This part holds a robot's shoulder bearing and gear in line and hangs them in the base. Datum: the shoulder axis at the underside of the turning link, z downward.

- Bearing: 120 mm outside, z 0 to 15, eight M5 on a 105 mm circle.
- Shaft seal: 95 mm outside, z 16 to 24. Inside it a hub of 80 mm turns.
- Fixed gear ring: 110 mm outside, 14 mm thick, seated at z 50, twelve M5 on 100 mm. It must stand 3 mm proud to centre the motor flange.
- Motor flange: six M5 on 126 mm.
- Base: top face at z 15, 161 mm wide across y, with a 138 mm bore. On a 150 mm circle, six M6 from 0° and a 5 mm dowel at 150°, seen from above with 0° to the rear.
- A 5 mm setting pin enters from above, 73 mm from the axis at 210°.
- Peak torque 304 N m. Tilting moment 160 N m by weight and up to 600 N m more at the lift's peak force. Grease stays inside.
- 400 a year.

Bearing, seal and gear ring share one axis, so this is a lathe part, in 6061-T6. The bores step from both ends: 120 and 95 mm from above, 110 mm from below, with an 86 mm cavity between.

A 165 mm rim, 14 mm high, sits on the base and carries the six screws. It starts at z 1, clear of the turning link. The base's top is only 161 mm wide, so two flats bring the rim to 152 mm there. The screw heads are sunk 6.5 mm, below the link's path.

The body is 137.85 mm, which slides into the base's bore. That leaves a wall of 13.9 mm round the gear ring, with room for the flange's threads on 126 mm. The lower face is at z 61, so the gear ring stands out by the 3 mm asked for.

At peak torque each gear ring screw holds 304 / 0.05 / 12 = 507 N.

CAD program (FreeCAD, mm):

```python
"""Shoulder housing."""

import math
import FreeCAD as App
import Part
from FreeCAD import Vector

LEAD_IN = 0.5
PITCH = {3: 0.5, 4: 0.7, 5: 0.8, 6: 1, 8: 1.25, 12: 1.75}
TAP_DRILL = {3: 2.5, 4: 3.3, 5: 4.2, 6: 5, 8: 6.8, 12: 10.2}
THREAD_DEPTH = {3: 9, 4: 12, 5: 13, 6: 15, 8: 18, 12: 24}
CLEARANCE = {3: 3.4, 4: 4.5, 5: 5.5, 6: 6.6, 8: 9}
COUNTERBORE = {4: 8, 5: 9.5, 6: 11, 8: 14}
DRILL_POINT, REAM_STOCK, REAM_RUN = 140, 0.2, 1.5
DOWEL_D = 5
DOWEL_DEPTH = 9
BASE_H = 185
HOUSING_D, HOUSING_FLATS, HOUSING_RIM, HOUSING_EDGE = 165, 152, 14, 1
HOUSING_BODY, HOUSING_PLAY, HOUSING_PCD, HOUSING_SUNK = 138, 0.15, 150, 6.5
LINK_Z = 200
HOME_X = -73
SHOULDER_HOME = 30
BEARING_W = 15
SPLINE_SEAT = 50
SPLINE_PROUD = 3
HUB_SCREW_TURN = 22.5


class SHOULDER:
    spline_d, spline_w, spline_pcd = 110, 14, 100
    outside, outer_pcd, cavity = 120, 105, 86
    flange_pcd, flange_screws, flange_turn, seal_d = 126, 6, 30, 95


SEAL_Z = BEARING_W + 1
SEAL_W = 8
FLIP = App.Rotation(Vector(1, 0, 0), 180)


def polar(pcd, count, start=0):
    turns = [math.radians(start + k * 360 / count) for k in range(count)]
    return [(pcd / 2 * math.cos(a), pcd / 2 * math.sin(a)) for a in turns]


def on_top(points, z):
    """Places on a face that looks up."""
    return [App.Placement(Vector(x, y, z), App.Rotation()) for x, y in points]


def underneath(points, z):
    """Places on a face that looks down."""
    return [App.Placement(Vector(x, y, z), FLIP) for x, y in points]


HOUSING_SCREWS, HOUSING_DOWEL, HOUSING_HOME = polar(HOUSING_PCD, 6), polar(HOUSING_PCD, 1, 150), polar(2 * HOME_X, 1, SHOULDER_HOME)
SHOULDER.face = SPLINE_SEAT + SHOULDER.spline_w - SPLINE_PROUD  # the motor flange on the housing
SHOULDER.outer_screws = polar(SHOULDER.outer_pcd, 8, HUB_SCREW_TURN)
SHOULDER.spline_screws = polar(SHOULDER.spline_pcd, 12)
SHOULDER.flange_holes = polar(SHOULDER.flange_pcd, SHOULDER.flange_screws, SHOULDER.flange_turn)


def chamfered(corners):
    """The points of an outline whose corners (a, b, c) are chamfered by c."""
    points = []
    for k, (a, b, *cut) in enumerate(corners):
        for other in (corners[k - 1], corners[(k + 1) % len(corners)]) if cut else ():
            share = cut[0] / math.hypot(other[0] - a, other[1] - b)
            points.append((a + (other[0] - a) * share, b + (other[1] - b) * share))
        points += [] if cut else [(a, b)]
    return points


def half_section(corners):
    """The half section of a round piece, from corners (r, z) or (r, z, chamfer)."""
    points = [Vector(r, 0, z) for r, z in chamfered(corners)]
    return Part.Face(Part.makePolygon(points + points[:1]))


def round_piece(corners):
    return half_section(corners).revolve(Vector(0, 0, 0), Vector(0, 0, 1), 360)


def point_length(d):
    return d / 2 / math.tan(math.radians(DRILL_POINT / 2))


def plain_hole(d, depth):
    return Part.makeCylinder(d / 2, depth, Vector(0, 0, -depth))


def stepped_hole(d, depth, pilot, run):
    """A blind hole whose first drill ran further and left its point."""
    return round_piece([(0, 0), (d / 2, 0), (d / 2, -depth), (pilot / 2, -depth), (pilot / 2, -depth - run), (0, -depth - run - point_length(pilot))])


def tapped_hole(size):
    return stepped_hole(size, THREAD_DEPTH[size], TAP_DRILL[size], 2.5 * PITCH[size])


def dowel_hole(d, depth=DOWEL_DEPTH):
    return stepped_hole(d, depth, DOWEL_D - REAM_STOCK, REAM_RUN)


def counterbored_hole(size, sunk, depth):
    return plain_hole(CLEARANCE[size], depth).fuse(plain_hole(COUNTERBORE[size], sunk))


def placed(hole, places):
    return [hole.transformed(place.toMatrix()) for place in places]


HOUSING_TOP = LINK_Z - BASE_H - HOUSING_RIM
HOUSING_SECTION = [
    (HOUSING_D / 2, HOUSING_TOP, HOUSING_EDGE), (HOUSING_D / 2, HOUSING_TOP + HOUSING_RIM, LEAD_IN), ((HOUSING_BODY - HOUSING_PLAY) / 2, HOUSING_TOP + HOUSING_RIM), ((HOUSING_BODY - HOUSING_PLAY) / 2, SHOULDER.face, 1),
    (SHOULDER.spline_d / 2, SHOULDER.face, LEAD_IN), (SHOULDER.spline_d / 2, SPLINE_SEAT), (SHOULDER.cavity / 2, SPLINE_SEAT, LEAD_IN),
    (SHOULDER.cavity / 2, SEAL_Z + SEAL_W), (SHOULDER.seal_d / 2, SEAL_Z + SEAL_W), (SHOULDER.seal_d / 2, BEARING_W, LEAD_IN),
    (SHOULDER.outside / 2, BEARING_W), (SHOULDER.outside / 2, HOUSING_TOP, LEAD_IN)]


def flipped(points):
    """A pattern as it lies in the shoulder's frame, which is upside down."""
    return [(x, -y) for x, y in points]


flat, rim = HOUSING_FLATS / 2, HOUSING_TOP + HOUSING_RIM
side = [(flat - HOUSING_EDGE, HOUSING_TOP), (flat, HOUSING_TOP + HOUSING_EDGE), (flat, rim - LEAD_IN), (flat - LEAD_IN, rim), (HOUSING_D, rim), (HOUSING_D, HOUSING_TOP)]
housing = round_piece(HOUSING_SECTION)

# two flats, with chamfered edges
outline = Part.makePolygon([Vector(-HOUSING_D, y, z) for y, z in side + side[:1]])
beside = Part.Face(outline).extrude(Vector(2 * HOUSING_D, 0, 0))
housing = housing.cut([beside, beside.mirror(Vector(0, 0, 0), Vector(0, 1, 0))])

holes = placed(counterbored_hole(6, HOUSING_SUNK, HOUSING_RIM), underneath(HOUSING_SCREWS, HOUSING_TOP))
holes += placed(plain_hole(DOWEL_D, HOUSING_RIM), underneath(flipped(HOUSING_DOWEL), HOUSING_TOP))
holes += placed(dowel_hole(DOWEL_D), underneath(flipped(HOUSING_HOME), HOUSING_TOP))
holes += placed(tapped_hole(5), underneath(SHOULDER.outer_screws, BEARING_W) + on_top(SHOULDER.spline_screws, SPLINE_SEAT) + on_top(SHOULDER.flange_holes, SHOULDER.face))
housing = housing.cut(holes).removeSplitter()

result = housing
Part.show(result)
```
